A welded box beam carries a drive wheel under each end. Over each wheel its cap has a 330 mm opening, for tools, which weakens the box just where the wheel twists it. This piece closes the box's end.

- The beam's sides are 340 apart inside and 12 thick; they run 26 mm past this piece's inner face.
- Bottom plate and cap are 155 apart.
- The wheel's axis is 170 from the inner face. Screws round it reach to 157 and must stay free.
- Peak drive or braking twists the beam's end with 4.6 kNm: 7.5 kN at the floor, 0.61 m below the pivot.
- Need: 24 a year.

With large openings above, the end of the box could lean over like a parallelogram under the 4.6 kNm twist. A full plate across it holds the corners square, so I leave it without any hole.

It is a rectangle of 340 x 155 mm, laser-cut from 12 mm S355, the same plate as the beam's sides, so it can share their sheet and their weld settings. Over the wheel the cap is open, so I don't count on a closed section there. Even if this plate took the whole twist as a couple between the sides, 4.6e6/352 = 13 kN, its shear would be only 13 000/(155 x 12) = 7 MPa and its bending at most 4.6e6 x 6/(12 x 155²) = 96 MPa, against a yield of 355; thickness is there for stiffness and welding, not for strength.

The beam's sides run 14 mm past its outer face. That leaves a ledge on which the outer fillets are laid from the open end, after the plate has been set between the sides.

CAD program (FreeCAD, mm):

```python
"""Cross web."""

import FreeCAD as App
import Part
from FreeCAD import Vector

ROCKER_ROOM = 710
DISC_Z = 418
DISC_T = 25
RACE_H = 60
RING_STEP = 10
RING_PILOT = 4  # the slewing ring that joins the wheel's fork to the beam is let in this deep at its upper and its lower seat
RING_Z = DISC_Z + DISC_T - RING_PILOT
BEAM_Z, BEAM_T, BEAM_WEB_T, BEAM_CAP_T = RING_Z + RING_STEP + RACE_H - RING_PILOT, 25, 12, 15
BEAM_TOP = ROCKER_ROOM - 10
BEAM_WEB_H = BEAM_TOP - BEAM_CAP_T - BEAM_Z - BEAM_T
BEAM_HEAD = (745, 170)


def make_cross_web():
    return Part.makeBox(2 * BEAM_HEAD[1], BEAM_WEB_H, BEAM_WEB_T, Vector(-BEAM_HEAD[1], 0, 0))


result = make_cross_web()
Part.show(result)
```
